At a robot's elbow, the last gear sits on a hollow axle and takes 300 N m, with peaks of 450, while swinging through 310° in oil. Take levels from the axle's collar, which is 104 mm across and has twelve M6 threads on a 92 mm circle; above it the axle measures 67.985 mm. The mating pinion has 12 teeth of module 2, 20° pressure angle, profile shift +0.5 and 0.85 module addendum. It lies 95 mm from the axle and spans levels -4 to 24. Its teeth thicken upwards by 1 in 25, and at mid-face are 0.24 mm thicker than standard. It slides lengthwise, by up to 1.5 mm either way, to take up play. Another gear on the pinion's shaft slides with it, turns from level 24 upwards and passes over the screw circle. The reduction should be close to 7:1, and 1,000 are needed yearly.

A centre distance of 95 mm with module 2 leaves 83 teeth, or 6.9:1. The teeth thin upwards by 1 in 25 to match the pinion, and have a profile shift of -0.5.

At the peak they carry 450/0.083 = 5.4 kN over a 24 mm face, so the wheel is case-hardened 16MnCr5. It is turned from a ring, drilled, hobbed and hardened. Each flank is hobbed in a pass of its own, on a helix of 1.15°, which keeps the root at one depth. The 68 mm bore is ground afterwards, to run true with the teeth.

Twelve M6 screws clamp it to the collar. At 15 kN each and a friction of 0.12 they hold 12×15,000×0.12×0.046 = 990 N m. Their heads sit in counterbores 9 mm deep, because the next gear passes 2 mm above the wheel, and only 0.5 mm when the pinion has slid fully down.

The rim hangs 2 mm down round the collar. Twelve 18 mm holes save nearly 0.6 kg and leave nearly 6 mm of rim under the teeth.

The model, in CadQuery:

```python
"""Elbow final wheel. The collar's face, from which the brief takes its levels, is at z = 46."""

import math
import cadquery as cq

MODULE, TEETH, SHIFT = 2, 83, -0.5
START, END = 44, 68
TAPER = 0.04
THICKENED = 0.12  # the share of the module that comes off each tooth
ADDENDUM, DEDENDUM = 0.85, 1.15  # in modules; tapered teeth are stubs, which keeps a land on their thin end
COLLAR, SEAT = 104, 68
WEB = (46, 59)
LEAD = 0.4  # lead-in chamfer


def polar(radius, angle):
    return radius * math.cos(math.radians(angle)), radius * math.sin(math.radians(angle))


def involute(level, count=3):
    """(radius, half the tooth's angle) up a 20 degree flank."""
    pressure = math.radians(20)
    pitch = MODULE * TEETH / 2
    base = pitch * math.cos(pressure)
    root, top = pitch + MODULE * (SHIFT - DEDENDUM), pitch + MODULE * (SHIFT + ADDENDUM)
    thick = MODULE * (math.pi / 2 + 2 * SHIFT * math.tan(pressure) - THICKENED) - TAPER * (level - (START + END) / 2)

    def half(r):
        roll = math.acos(base / r)
        return math.degrees(thick / (2 * pitch) + math.tan(pressure) - pressure - math.tan(roll) + roll)

    return [(r, half(r)) for r in (root + (top - root) * k / (count - 1) for k in range(count))]


def tooth_outline(level):
    """The teeth at one level, with a gap on +x."""
    points = involute(level)
    outline = cq.Workplane("XY", origin=(0, 0, level))
    for k in range(TEETH):
        mid = 360 * (k + 0.5) / TEETH
        up = [polar(r, mid - half) for r, half in points]
        down = [polar(r, mid + half) for r, half in points[::-1]]
        outline = outline.lineTo(*up[0]) if k else outline.moveTo(*up[0])
        outline = outline.threePointArc(up[1], up[2]).lineTo(*down[0]).threePointArc(down[1], down[2])
    return outline.close().val()


teeth = cq.Workplane(obj=cq.Solid.makeLoft([tooth_outline(START), tooth_outline(END)], True))

recess, seat = (COLLAR + 4) / 2, SEAT / 2
bore = (
    cq.Workplane("XZ")
    .polyline([
        (0, START), (recess + LEAD, START), (recess, START + LEAD), (recess, WEB[0]),
        (seat + LEAD, WEB[0]), (seat, WEB[0] + LEAD), (seat, END - LEAD), (seat + LEAD, END), (0, END),
    ])
    .close()
    .revolve(360, (0, 0, 0), (0, 1, 0))
)
wheel = teeth.cut(bore)

# screws in their counterbores
wheel = (
    wheel.faces(">Z").workplane(origin=(0, 0, END))
    .polarArray(92 / 2, 0, 360, 12)
    .cboreHole(6.6, 11, END - WEB[1])
)

# lightening holes
wheel = (
    wheel.faces(">Z").workplane(origin=(0, 0, END))
    .polarArray(130 / 2, 15, 360, 12)
    .hole(18)
)

result = wheel
```
